A satellite's battery pack stands on the edge of a deck and must shed its heat sideways to space. This part is the plate that the cells stand on. Datum: the line where the deck's face meets the pack's outer face, at mid-height; x away from the deck, y inward, z up.

- Fourteen cells of 3.9 kg, 114 mm across, bonded to the inner face at x 84, 204 and 324, z 0, ±136 and ±272, but none at x 84, z 0.
- A second bent sheet, the retainer, 4.76 mm thick, is bonded round the cells at y 136 and screwed to the deck.
- Mirror sheet, 443 x 663 mm, bonded outside, its middle at x 257.5.
- Deck inserts: M6 at y 62, z ±68 and ±204.
- Two brackets, 34 mm wide, stand on the deck and inner face at z ±348. Their threads are M5 at x 60, 215 and 370, 10 mm each side of the bracket's middle. They are square where deck and inner face meet.
- Launch: 10 g any way.
- 8 a year.

The plate has to spread heat from fourteen spots to one mirror, carry 55 kg of cells and reach the deck. One bent sheet does all three without a joint in the heat path. It does not carry the cells alone: at 10 g they press with 5.4 kN, and as a bare beam over the 696 mm between the brackets the plate would bow some 30 mm. The retainer, tied to it by the cells, makes a stiff box of the two sheets. I choose 6.35 mm 5052-H32, which takes a 10 mm inside bend; 6061-T6 could crack there.

The main face is 515 x 735 mm, which leaves a 36 mm border round the mirror. The twelve bracket screws pass through that border, so their heads stay off the mirror.

An 85 mm flange lies on the deck, with four 6.6 mm holes between the rows of cells. It ends at z ±328, 3 mm short of the brackets. Beyond that the sheet is cut back to x 22, past the bend, because the brackets' square corners stand where its curve would run.

The outline is laser cut flat. Flange and bracket holes are drilled after bending, so that the bend's scatter does not move them; an M6 screw has only 0.3 mm of play each way in its hole.

The part in CadQuery (millimetres):

```python
"""Battery radiator. x away from the deck, y inward from the outer face. The knees are the two brackets."""

import cadquery as cq

BATTERY_LENGTH = 515
BATTERY_HEIGHT = 735
BATTERY_T = 6.35
BATTERY_RADIUS = 10
BATTERY_FLANGE = 85
BATTERY_SCREWS, BATTERY_SCREW_IN = (-204, -68, 68, 204), 62  # between the rows of cells
KNEE_WIDTH = 34
KNEE_FOOT = 232
KNEE_Z = 348
KNEE_SCREWS = (60, 215, 370)
KNEE_GAUGE = 10
KNEE_NOTCH = 22
FLANGE_HALF = KNEE_Z - KNEE_WIDTH / 2 - 3
CLEAR = {3: 3.4, 4: 4.5, 5: 5.5, 6: 6.6, 8: 9, 12: 13.5, 20: 21}

BATTERY_PROFILE = [
    (0, BATTERY_FLANGE),
    (0, 0),
    (BATTERY_LENGTH, 0),
    (BATTERY_LENGTH, BATTERY_T),
    (BATTERY_T, BATTERY_T),
    (BATTERY_T, BATTERY_FLANGE),
]
PACK_SCREWS = [(x, end * KNEE_Z + s * KNEE_GAUGE) for x in KNEE_SCREWS for end in (-1, 1) for s in (-1, 1)]

plate = (
    cq.Workplane("XY")
    .polyline(BATTERY_PROFILE)
    .close()
    .extrude(BATTERY_HEIGHT / 2, both=True)
    .edges("|Z")
    .edges(cq.selectors.NearestToPointSelector((BATTERY_T, BATTERY_T, 0)))
    .fillet(BATTERY_RADIUS)
    .edges("|Z")
    .edges(cq.selectors.NearestToPointSelector((0, 0, 0)))
    .fillet(BATTERY_RADIUS + BATTERY_T)
)

battery_holes = (
    cq.Workplane("YZ")
    .pushPoints([(BATTERY_SCREW_IN, z) for z in BATTERY_SCREWS])
    .circle(CLEAR[6] / 2)
    .extrude(BATTERY_T)
)
pack_holes = cq.Workplane("XZ").pushPoints(PACK_SCREWS).circle(CLEAR[5] / 2).extrude(-BATTERY_T)

# The flange ends between the knees.
knee_notches = (
    cq.Workplane("XZ")
    .pushPoints([(0, BATTERY_HEIGHT / 2), (0, -BATTERY_HEIGHT / 2)])
    .rect(2 * KNEE_NOTCH, BATTERY_HEIGHT - 2 * FLANGE_HALF)
    .extrude(KNEE_FOOT, both=True)
)

result = plate.cut(battery_holes).cut(pack_holes).cut(knee_notches)
```
